A small air gripper is screwed to the side of a robot's tool block, and has to stand 5 mm off it. This piece fills the gap.

Datum: the middle of the gripper's foot; x along its 66 mm length, y along its 30 mm width.

- Two M4 screws pass from the gripper into the block, at (-20, -10.5) and (20, 10.5).
- An air connection, 9 mm across, sticks 4 mm out of the foot at the datum. Its hose runs on into a 16 mm hole of the block.
- The block's side ends at x = 28, and the piece must not stick out past it.
- The gripper, with its part, weighs under 0.5 kg and is swung hard; allow 50 N in any direction, 40 mm above the foot.
- Mist of coolant; 10 to 40 °C.
- Make 3,000 a year.

Sheet of 5 mm gives the height without any machining, so the outline and three holes are laser cut from 5052 aluminium. It adds only about 20 g to the tool.

The plate is 54 x 34 mm. Its end at x = 27 stays 1 mm inside the block's edge, and the gripper overhangs it by 6 mm at each end. Across, it is 2 mm wider than the gripper on each side, so the whole width of the foot is supported. That is the weak way: 50 N at 40 mm gives 2 N m, which over a half width of 15 mm is about 130 N of pull in the screws. M4 holds many times that.

The middle hole is 16 mm, as in the block, so the hose passes without an edge in its way. The screw holes are 4.5 mm. Tumbling removes the burrs, which would tilt the gripper.

CAD program (build123d, mm):

```python
"""Gripper spacer. z = 0 lies on the block's side; the gripper's foot, with the brief's datum, is at z = 5."""

from build123d import *

CLEAR = {3: 3.4, 4: 4.5, 5: 5.5, 6: 6.6, 8: 9, 10: 11, 12: 13.5, 16: 18}
GRIPPER = (66, 30, 28)
GRIPPER_SPACER = 5
GRIPPER_SCREWS = [(-20, -10.5), (20, 10.5)]


def pierce(points, d):
    """Round holes in the sketch that is being drawn."""
    with Locations(*points):
        Circle(d / 2, mode=Mode.SUBTRACT)


def plate(size, thick, corner, *holes):
    """A rounded oblong of sheet with holes, each kind as (points, diameter)."""
    with BuildPart() as piece:
        with BuildSketch():
            RectangleRounded(*size, corner)
            for points, d in holes:
                pierce(points, d)
        extrude(amount=thick)
    return piece.part


result = plate((54, GRIPPER[1] + 4), GRIPPER_SPACER, 3, (GRIPPER_SCREWS, CLEAR[4]), ([(0, 0)], 16))
```
